Loaded shelves rest on sloping ledges and push the side walls of an incubator's chamber apart. Four of these parts, one on each side, are to form a closed hoop round the chamber.
- The chamber is 551.8 mm square outside, with corners of 35.9 mm radius, in 0.91 mm stainless sheet.
- Six shelves of 20 kg push each side wall outward with 590 N. The hoop takes about 60% of this, or 350 N, spread along the side; the chamber's front and rear take the rest.
- The parts at top and bottom tie the two upright ones together.
- Mineral wool surrounds the chamber to 44 mm from its sides, with outer corners of 80 mm radius. The hoop must stay well inside it, so as not to carry heat to the case.
- Up to 120 °C, in dry insulation.
- 2400 a year.

Bending decides the section. A flat strip, 25 mm wide in the chamber's own gauge, has a section modulus of only 3.5 mm³ and would bulge with the wall. Folding up a second 25 mm leg raises that to about 150 mm³. Taken as hinged at its ends, the rib then sees 350 × 552/8 over 150, or 160 MPa. Cold, 304 yields at 210 MPa or so, but at 120 °C at only about 150, so hinged ends won't do. With stiff corners the top and bottom ribs share the bending, which leaves 350 × 552/12 over 150, or 107 MPa, at the middle of the side. Each corner then has to pass on 350 × 552/24, or 8 N·m. That takes two spot welds at least 10 mm apart, with 800 N on each.

One leg lies flat on the chamber for spot welding and the other stands out. Along the sides it ends 19 mm short of the wool's outer face, so it makes no metal bridge to the case.

Each rib is 586 mm long, 17 mm more than the chamber at each end. There the standing legs of neighbouring ribs lie back to back and are welded together, clear of the chamber's round corners. So four equal pieces close the hoop without corner brackets.

Left square, the outer tips of the standing legs would stick 0.7 mm out of the wool's round corners. So the standing leg's outer corner is cut off at both ends, 15 mm at 45°. The hoop then stays 8 mm inside the wool there, and the legs still overlap enough for their welds.

The sheet is 0.91 mm stainless 304, as in the chamber, which suits spot welding. It is laser-cut and needs one fold.

The part in FreeCAD (millimetres):

```python
"""Wall rib."""

from math import sqrt

import FreeCAD as App
import Part
from FreeCAD import Vector

THIN = 0.91
CHAMBER = 550
RIB_W = 25
CORNER_CUT = 15  # at 45 degrees, off the standing leg's outer corners

length = CHAMBER + 36
t = THIN
r = t  # inside radius of the bend

x = -length / 2
outer = r + t
k = sqrt(0.5)

# The section of the sheet
a = Vector(x, -RIB_W, 0)
b = Vector(x, -outer, 0)
c = Vector(x, 0, outer)
d = Vector(x, 0, RIB_W)
e = Vector(x, -t, RIB_W)
f = Vector(x, -t, outer)
g = Vector(x, -outer, t)
h = Vector(x, -RIB_W, t)
outer_mid = Vector(x, -outer + outer * k, outer - outer * k)
inner_mid = Vector(x, -outer + r * k, outer - r * k)

section = Part.Wire([
    Part.LineSegment(a, b).toShape(),
    Part.Arc(b, outer_mid, c).toShape(),
    Part.LineSegment(c, d).toShape(),
    Part.LineSegment(d, e).toShape(),
    Part.LineSegment(e, f).toShape(),
    Part.Arc(f, inner_mid, g).toShape(),
    Part.LineSegment(g, h).toShape(),
    Part.LineSegment(h, a).toShape(),
])

result = Part.Face(section).extrude(Vector(length, 0, 0))

# Cut off the corners that would stick out of the wool; the tool starts 1 mm outside the sheet
side = CORNER_CUT + 2
for end in (-1, 1):
    tip = Vector(end * (length / 2 + 1), -2 * t, RIB_W + 1)
    corner = Part.makePolygon([tip, tip - Vector(end * side, 0, 0), tip - Vector(0, 0, side), tip])
    result = result.cut(Part.Face(corner).extrude(Vector(0, 3 * t, 0)))
Part.show(result)
```
